One of two plates that join a tiller's frame to the tractor's top link. Positions are (rearward, up) from the lower hitch pin's axis; x is measured from the machine's middle. All in mm.

1. Frame rail: inner face at x = 313, from 25 below to 25 above the pin. The hitch pin passes through a 22.5 hole in it; an M16 bolt follows at (213, 0). A cross beam's top lies 25 below the pin.
2. Top link: 19 mm pin at (36, 467), pulling 9.3 kN forward, shared by both plates. Their inner faces stand at x = 27 there.
3. Between the plates go M16 bolts at (31, 405) and (106, 465); the second holds the rear brace.
4. A centre panel lies on the inner face, which leans in at 41° there. Its M10 bolts are at x = 226, (183, 126) and x = 99, (132, 273).
5. The PTO shaft passes at x = 0, 39 up.
6. Outdoor use; 400 a year.

The plate has to start at x = 313 and end at x = 27, and leave the middle free for the PTO shaft. One sheet with two opposite 41° bends does that: upright on the rail, leaning in past the shaft, upright again at the link.

It is 8 mm S355, laser cut, bent on a press brake and painted. Half the pull on the top pin's hole gives 4,650 / (19 × 8) = 31 MPa. The inside bend radius is 10 mm, 1.25 times the thickness.

The foot is 300 mm long, to take in both the hitch pin and the bolt 213 mm behind it, so the plate cannot turn on the rail. It narrows to 116 mm at the top, where only the link pin and the brace bolt need room. The bottom edge stays 1 mm above the cross beam, so that the plate seats on the rail and not on the beam.

Holes are 22.5 mm for the hitch pin, 19.5 mm for the link pin, 17 mm for M16 and 11 mm for M10.

The model, in FreeCAD:

```python
"""Left mast plate.

x runs to the left from the machine's middle, y to the rear and z up.
The origin lies 338 mm behind the lower hitch pin's axis and 315 mm below it.
"""

from math import atan2, degrees, hypot, radians, tan
import FreeCAD as App
import Part
from FreeCAD import Vector

CLEAR = {6: 6.6, 8: 9, 10: 11, 12: 13, 16: 17}
TOP = 290
RAIL_X = 313
RAIL_H = 50
RAIL_Z = TOP + RAIL_H / 2
TOP_PIN_HOLE = 19.5
PIN_HOLE = 22.5
LOWER_PIN = (-338, RAIL_Z)
MAST_FOOT = (-125, RAIL_Z)
TOP_PIN, MAST_TIE, BRACE_HEAD = (-302, 782), (-307, 720), (-232, 780)
MAST_T, MAST_R, MAST_GAP = 8, 10, 54
MAST_KNEE, MAST_NECK, MAST_TOP = 352, 672, 815
MAST_FOOT_Y, MAST_NECK_Y, MAST_TOP_Y = (-378, -78), (-346, -184), (-324, -208)
MAST_IN = RAIL_X - MAST_T - MAST_GAP / 2
MAST_SLANT, MAST_SIDE = degrees(atan2(MAST_IN, MAST_NECK - MAST_KNEE)), hypot(MAST_IN, MAST_NECK - MAST_KNEE)
PANEL_BOLTS = ((-155, 122), (-206, 316))


def pad(x, low, high, z0, z1):
    """An upright flat that starts at x, from the width low at z0 to the width high at z1."""
    corners = [(low[0], z0), (low[1], z0), (high[1], z1), (high[0], z1), (low[0], z0)]
    outline = Part.makePolygon([Vector(x, y, z) for y, z in corners])
    return Part.Face(outline).extrude(Vector(MAST_T, 0, 0))


def bend(x, width, z, axis_x):
    """A bend of the upright sheet that starts at x and z, about the line along y at axis_x."""
    section = Part.makePlane(MAST_T, width[1] - width[0], Vector(x, width[0], z))
    return section.revolve(Vector(axis_x, 0, z), Vector(0, -1, 0), MAST_SLANT)


def holes(points, d):
    return Part.makeCompound([
        Part.makeCylinder(d / 2, 4 * RAIL_X, Vector(-2 * RAIL_X, y, z), Vector(1, 0, 0))
        for y, z in points
    ])


# middle of the slanted sheet, with its origin at the knee
MAST_FACE = App.Placement(
    Vector(RAIL_X - MAST_T / 2, 0, MAST_KNEE),
    App.Rotation(Vector(0, -1, 0), MAST_SLANT),
)

back = (MAST_R + MAST_T / 2) * tan(radians(MAST_SLANT / 2))
foot_x, head_x = RAIL_X - MAST_T, MAST_GAP / 2

foot = pad(foot_x, MAST_FOOT_Y, MAST_FOOT_Y, TOP + 1, MAST_KNEE - back)
side = pad(-MAST_T / 2, MAST_FOOT_Y, MAST_NECK_Y, back, MAST_SIDE - back)
side.Placement = MAST_FACE
head = pad(head_x, MAST_NECK_Y, MAST_TOP_Y, MAST_NECK + back, MAST_TOP)

plate = foot.multiFuse([
    bend(foot_x, MAST_FOOT_Y, MAST_KNEE - back, foot_x - MAST_R),
    side,
    bend(head_x, MAST_NECK_Y, MAST_NECK + back, head_x + MAST_T + MAST_R),
    head,
]).removeSplitter()

for points, d in (([LOWER_PIN], PIN_HOLE), ([TOP_PIN], TOP_PIN_HOLE), ([MAST_FOOT, MAST_TIE, BRACE_HEAD], CLEAR[16])):
    plate = plate.cut(holes(points, d))
panel_holes = holes(PANEL_BOLTS, CLEAR[10])
panel_holes.Placement = MAST_FACE
plate = plate.cut(panel_holes)

result = plate
Part.show(result)
```
